In a spraying drone, the 44 V distribution board lies in an octagonal well, 132 mm across flats inside and 137 outside, and needs a lid that keeps fingers, tools and loose leads off its terminals. Taking the well's centre and rim as datum, four posts 5.5 mm across flats stand 50 mm out, square to four of the flats, with M3 threads and their tops 9.6 mm above the rim; further posts screw down on the lid and carry 0.3 kg of electronics. Two 8.5 mm battery leads pass side by side over the rim beside one post, thinner leads pass beside two others, and the lid must fit whichever of the four ways it is dropped on; 3,000 a year.

The lid has to insulate, resist fire beside high currents, and let thick leads out. I mould it in flame-retardant ABS as a shallow octagonal tray with 2 mm walls.

Its underside rests on the four posts, with 3.4 mm holes for the M3 studs of the posts above. The skirt reaches down 9.1 mm and ends 0.5 mm above the well's rim, so the posts set the height and the lid never rocks on the rim.

A notch at least 28 mm wide in each of the four sides facing a post lets the leads out. Between rim and notch roof there are 9.1 mm for the 8.5 mm leads. Four equal notches make the lid fit in any position. By themselves they do not keep tools and loose leads out: the notch without leads leaves 28 x 9.1 mm open, enough for a screwdriver to reach the 44 V terminals, and beside the battery leads 28 - 2 x 8.5 = 11 mm of width is free. I therefore ask the designer of the well to carry its wall up into all four notches, 27 mm wide and 8.5 mm high, which leaves 0.5 to 1 mm at each side and 0.6 mm under the roof. Under the empty notch this wall is whole. Under the other three it has a slot for each lead, open at the top, 0.5 mm wider than the lead and as deep as the lead is thick, with rounded edges that do not chafe it. The battery leads' two slots, with 2 mm of wall between them, take 2 x 9 + 2 = 20 of the 27 mm. The leads are laid in before the lid goes on, and as the lid's own notches stay equal, it still fits all four ways. The walls have 2° of draft, and the upper edge is rounded by 3 mm.

CAD program (OpenSCAD, mm):

```openscad
// Board cover. Lid of the power well, notched for the leads. z = 0 is its underside, on the posts' tops, 9.6 mm above the well's rim.

$fn = 96;

CLEAR_3 = 3.4;  // clearance hole for M3, ISO 273 medium
WELL_R = 66;
WELL_Z = 18;
BOARD_T = 1.6;
BOARD_Z = -24;
BOARD_POST = 50;
BOARD_HOLES = [[50, 0], [0, 50], [-50, 0], [0, -50]];
COVER_WALL = 2;
COVER_Z = BOARD_Z + BOARD_T + BOARD_POST;
COVER_DEPTH = COVER_Z - WELL_Z - 0.5;
eps = 0.01;

// A rib or pad standing along z, length by width at its tip and wider at its root.
module bar(length, width, root, tip, draft) {
    more = (tip - root) * tan(draft);
    base = [length + 2 * more, width + 2 * more];
    translate([0, 0, root])
        linear_extrude(height = tip - root, scale = [length / base.x, width / base.y])
            square(base, center = true);
}

// Apothem at the tip; wider at the root. The tip's edges are rounded to the radius fillet.
module octagon(apothem, root, tip, draft, fillet = 0) {
    steps = 24;
    centre = apothem + fillet * tan(draft) - fillet / cos(draft);
    edge = fillet > 0
        ? [for (i = [0 : steps])
            let (a = draft + (90 - draft) * i / steps)
            [centre + fillet * cos(a), tip - fillet + fillet * sin(a)]]
        : [[apothem, tip]];
    rotate(22.5)
        rotate_extrude($fn = 8)
            scale([1 / cos(22.5), 1])
                polygon(concat(
                    [[0, root], [apothem + (tip - root) * tan(draft), root]],
                    edge,
                    [[0, tip]]
                ));
}

// Room for the leads, and for the well's wall, which is yet to be raised 8.5 into each notch, 27 wide, and slotted for the leads.
module cover_notches() {
    for (a = [0 : 90 : 270])
        rotate(a)
            translate([WELL_R, 0, 0])
                bar(12, 28, -COVER_DEPTH - 1, -0.5, draft = 3);
}

module cover() {
    difference() {
        octagon(WELL_R + COVER_WALL - 1, -COVER_DEPTH, COVER_WALL, 2, fillet = 3);
        octagon(WELL_R - 1, -COVER_DEPTH - eps, 0, 2);
        cover_notches();
        for (p = BOARD_HOLES)
            translate([p.x, p.y, -1])
                cylinder(h = COVER_WALL + 2, r = CLEAR_3 / 2);
    }
}

cover();
```
